The generator's front panel is 1.5 mm steel and carries a pressure gauge. The gauge's 41 mm body goes through a 42 mm hole, and its 2 mm front flange has three M3 screws at 120 degrees, on a radius of 24.5 mm from the hole's centre, one of them at the top. They are M3 x 8.

Design what those screws bite into behind the panel. A mechanic must be able to change the gauge from the front without holding nuts inside the case. The load is only a tug on the air hose, say 20 N. It sits indoors, in dry air, and we build 300 generators a year.

The panel alone would give an M3 screw three turns of thread, too few for something that gets unscrewed. Clinch nuts don't fit either. The screws are 3.5 mm from the edge of the gauge's hole, and a nut's 4.2 mm hole would leave 1.4 mm of sheet.

So all three threads go into one ring, glued behind the panel. At 3 mm thick it gives six turns. Flange, panel and ring add up to 6.5 mm, so an M3 x 8 screw passes right through.

The bore matches the panel's 42 mm. The outside is 58 mm, which leaves 3 mm of steel beyond each hole and 2 mm within. It is laser-cut from DC01, tapped and zinc-plated. A loose ring would miss one need: with all three screws out it would come away, and the gauge's body fills the hole, so the ring would have to be held from inside until the first screw bites. The mechanic should have nothing to hold in there, so the ring is glued to the panel when the first gauge is fitted. Roughen the paint round it and the ring's edge, tighten the three screws, and run a 3 mm bead of two-part epoxy all round the outer edge, clear of the threads. Once the epoxy has set, the ring stays in place when the gauge comes out.

CAD program (FreeCAD, mm):

```python
"""Gauge ring."""

import FreeCAD as App
import Part
from FreeCAD import Vector

GAUGE_HOLE, GAUGE_SCREW_R = 42, 24.5
GAUGE_RING_D, GAUGE_RING_T = 58, 3  # tapped ring, glued behind the panel by its outer edge


def ring(bore, outside, z):
    height = z[1] - z[0]
    base = Vector(0, 0, z[0])
    return Part.makeCylinder(outside / 2, height, base).cut(Part.makeCylinder(bore / 2, height, base))


def drill(shape, places, d, depth):
    return shape.cut([Part.makeCylinder(d / 2, depth, p - Vector(0, 0, depth)) for p in places])


def gauge_screws(z):
    return [App.Rotation(Vector(0, 0, 1), 120 * k).multVec(Vector(0, GAUGE_SCREW_R, z)) for k in range(3)]


part = ring(GAUGE_HOLE, GAUGE_RING_D, (0, GAUGE_RING_T))
part = drill(part, gauge_screws(GAUGE_RING_T), 3, GAUGE_RING_T)

result = part
Part.show(result)
```
